Background: the nose closes the front of a robot's wrist round the turning tool flange, and keeps dust out and grease in. We build 400 arms a year.

Requirements, from the wrist's front face:
- The face is 88 mm across, with twelve M3 threads evenly spaced on a 79 mm circle; zero lies midway between two of them, 15° from each.
- A reducer flange, 70 mm across, stands 4 mm out of the face. It has 3 mm high screw heads on a 63 mm circle, and behind them a 55 mm collar that ends at 9 mm.
- The tool flange, 50 mm across, starts at 9.5 mm and turns at 705°/s. Its seal is 50 × 62 × 5.
- The joint to the wrist is sealed by an O-ring 70 × 1.5.
- A 5 mm key, laid across the front at zero, must enter a keyway in the tool flange whose floor is 15 mm out.
- The tool plate begins at 26 mm.
- It carries no payload, only knocks.

Every surface that matters is round, so this is a lathe part. 6061 hollow bar keeps the arm's outermost end light, and black anodising protects it.

Outside it is 88 mm for the first 10 mm, flush with the wrist, then 68 mm up to 17 mm. That leaves 3 mm of wall round the seal and 9 mm to the tool plate.

Inside, the steps follow what they cover. A 74 mm recess, 1.15 mm deep, squeezes the 1.5 mm O-ring by 0.35 mm. A 70.03 mm bore centres the nose on the reducer's flange. It is 7.5 mm deep, so the screw heads clear by 0.5 mm. A 57 mm step passes the collar, and the 62 mm seal bore starts at 9.5 mm, where the tool flange begins.

Twelve 3.4 mm holes take the screws. A slot 5 mm wide and 2 mm deep across the front rim brings the key level with the flange's keyway.

CAD program (build123d, mm):

```python
"""Nose."""

import math
from collections import namedtuple
from build123d import *

SLIP = 0.03
PITCH = {3: 0.5, 4: 0.7, 5: 0.8, 6: 1, 10: 1, 16: 1.5}
CLEARANCE = {3: 3.4, 4: 4.5, 5: 5.5, 6: 6.6}
ZERO_W, ZERO_L = 5, 5  # a keyway for the zero key on each side of each joint's seam
NOSE_D, NOSE_T, NOSE_STEP_D, NOSE_L, NOSE_PCD, NOSE_KEYWAY = 88, 10, 68, 17, 79, 2
O_RING_ROOM = 1.15
TOOL_SPIGOT = 50
Reducer = namedtuple("Reducer", "size ratio flange thick pcd screws m body depth nose face output out_pcd out_screws out_m bore end end_pcd end_z seal")
REDUCER = {
    1: Reducer(25, 80, 115, 9, 102, 12, 4, 90, 27.5, 90, 23, 76, 57, 12, 4, 29, 42, 35.5, -33.5, 105),
    2: Reducer(25, 120, 107, 10, 96, 10, 5, 85, 10, 85, 36, 66, 48, 8, 6, 20, None, None, None, 100),
    3: Reducer(20, 100, 95, 8, 84, 12, 3, 74, 25.5, 75, 21, 62, 46, 8, 4, 21, 34, 27.5, -31.5, 90),
    4: Reducer(17, 50, 84, 7, 74, 12, 3, 64, 28.5, 65, 22, 54, 40, 12, 3, 19, 32, 25.5, -34.5, 80),
    5: Reducer(17, 80, 72, 4, 64, 8, 3, 72, 0, 55, 26, 44, 32, 8, 3, 12, 32, 25.5, -2.5, 68),
    6: Reducer(14, 50, 70, 6, 63, 8, 3, 52, 18, 55, 14, 40, 17, 6, 4, 10, None, None, None, 62),
}
SEAL_W = 5
HERE, OVER = Location(), Rot(0, 180, 0)


def up(height):
    return Pos(0, 0, height)


def ring(place, pcd, count, start=0):
    return [place * Rot(0, 0, start + 360 * k / count) * Pos(pcd / 2, 0, 0) for k in range(count)]


Bolts = namedtuple("Bolts", "m length seats grip")  # seats: under the heads; grip: from there to the thread


def nose_bolts(place=HERE):
    return Bolts(3, 16, ring(place * up(NOSE_T), NOSE_PCD, 12, 15), NOSE_T)


Cut = namedtuple("Cut", "kind places d depth more")


def drilled(places, d, depth):
    return Cut("drill", places, d, depth, None)


def slotted(place, width, length, depth):
    """A slot along x."""
    return Cut("slot", [place], width, depth, length)


def zero_notch(face, floor, turn, length=ZERO_L):
    """A keyway in the rim of a joint's face. When a key, DIN 6885 A 5 x 5, lies between its flanks and its twin's across the seam, the axis stands at zero."""
    return slotted(face * Rot(0, 0, turn) * Pos(floor + 1.5 * ZERO_W, 0), ZERO_W, 3 * ZERO_W, length)


def passing(bolts, thick=None, from_below=False):
    thick = thick or bolts.grip
    return drilled([seat * up(-thick) * OVER for seat in bolts.seats] if from_below else bolts.seats, CLEARANCE[bolts.m], thick)


def tap_drill(m):
    return m - PITCH[m]


def turned(profile, place=HERE):
    """A solid of revolution about z, from (radius, z) corners."""
    return place * Solid.revolve(Face(Wire.make_polygon([(r, 0, z) for r, z in profile])), 360, Axis.Z)


def rod(place, d, z0, z1):
    return place * up(z0) * Solid.make_cylinder(d / 2, z1 - z0)


def prism(place, outline, z0, z1, taper=0):
    return place * up(z0) * (Solid.extrude_taper(outline.face(), (0, 0, z1 - z0), taper) if taper else Solid.extrude(outline.face(), (0, 0, z1 - z0)))


def arc_slot(radius, start, end, width):
    with BuildSketch() as sketch:
        with BuildLine():
            arc = CenterArc((0, 0), radius, start, end - start)
        SlotArc(arc, width)
    return sketch.sketch


def straight_slot(length, width):
    with BuildSketch() as sketch:
        SlotOverall(length, width)
    return sketch.sketch


def cutter(cut):
    """The room that one feature takes, about its place."""
    r, above = (cut.d or 0) / 2, 0.2
    if cut.kind == "face":
        return prism(HERE, cut.more, 0, cut.depth)
    if cut.kind == "groove":
        return prism(HERE, arc_slot(*cut.more, cut.d), -cut.depth, above)
    if cut.kind == "slot":
        return prism(HERE, straight_slot(cut.more, cut.d), -cut.depth, above)
    if cut.kind in ("sink", "back"):
        return rod(HERE, cut.d, 0, cut.depth)
    if cut.kind == "bore" and cut.more:
        return turned([(0, above), (r + cut.more, above), (r + cut.more, 0), (r, -cut.more), (r, -cut.depth), (0, -cut.depth)])
    if cut.kind == "tap" and not cut.more:
        core, floor = tap_drill(cut.d) / 2, cut.depth + 2 * PITCH[cut.d]
        return turned([(0, above), (r, above), (r, -cut.depth), (core, -cut.depth), (core, -floor), (0, -floor - core * math.tan(math.radians(20)))])
    if cut.kind == "ream":
        return turned([(0, above), (r, above), (r, -cut.depth), (r - 0.1, -cut.depth), (r - 0.1, -cut.depth - 1), (0, -cut.depth - 1 - r * math.tan(math.radians(20)))])
    return rod(HERE, cut.d, -cut.depth - above * (cut.kind != "bore"), above)


def machined(cuts):
    """The cutters of a list of features, in rounds: each face, bore or slot as listed, then all holes together."""
    large = [[place * cutter(cut) for place in cut.places] for cut in cuts if cut.kind not in ("drill", "tap", "ream")]
    holes = [place * cutter(cut) for cut in cuts if cut.kind in ("drill", "tap", "ream") for place in cut.places]
    return large + [holes] * bool(holes)


Turned = namedtuple("Turned", "start outside inside lead mouth", defaults=[0])  # steps along z from start: diameter, up to; mouth: a radius at the bore's far end


def stepped(start, steps, way, lead):
    """The corners (radius, z) of a row of steps, outside (way 1) or inside (way -1), with a chamfer on each edge that stands out."""
    corners, before = [], None
    for (d, end), after in zip(steps, [step[0] for step in steps[1:]] + [None]):
        first, last = (0 if not d else lead if other is None else max(min(lead, way * (d - other) / 4), 0) for other in (before, after))
        corners += [(d / 2 - way * first, start)] * bool(first) + [(d / 2, start + first), (d / 2, end - last)] + [(d / 2 - way * last, end)] * bool(last)
        start, before = end, d
    return corners


def bore_of(shape):
    """Its corners; the last two are the ends of a round mouth."""
    corners, (d, end) = stepped(shape.start, shape.inside, -1, shape.lead), shape.inside[-1]
    return corners[:-2] + [(d / 2, end - shape.mouth), (d / 2 + shape.mouth, end)] if shape.mouth else corners


def lathed(shape):
    outside, inside = stepped(shape.start, shape.outside, 1, shape.lead), bore_of(shape)
    with BuildPart() as piece:
        with BuildSketch(Plane.XZ):
            if shape.mouth:
                with BuildLine():
                    Polyline(inside[-1], *outside[::-1], *inside[:-1])
                    RadiusArc(*inside[-2:], shape.mouth)
                make_face()
            else:
                Polygon(*outside, *inside[::-1], align=None)
        revolve(axis=Axis.Z)
    return piece.part


NOSE_SEAL_AT = NOSE_L - NOSE_KEYWAY - SEAL_W - 0.5
NOSE = Turned(0, [(NOSE_D, NOSE_T), (NOSE_STEP_D, NOSE_L)], [(REDUCER[6].flange + 4, O_RING_ROOM), (REDUCER[6].flange + SLIP, 7.5), (REDUCER[6].nose + 2, NOSE_SEAL_AT), (REDUCER[6].seal, NOSE_L)], 0.3)
NOSE_CUTS = [passing(nose_bolts()), zero_notch(up(NOSE_L), TOOL_SPIGOT / 2, 0, NOSE_KEYWAY)]  # the key lies across its face, and its end enters the flange
blank = lathed(NOSE)
cuts = NOSE_CUTS

with BuildPart() as piece:
    add(blank)
    for cutters in machined(cuts):
        add(cutters, mode=Mode.SUBTRACT)

result = piece.part
```
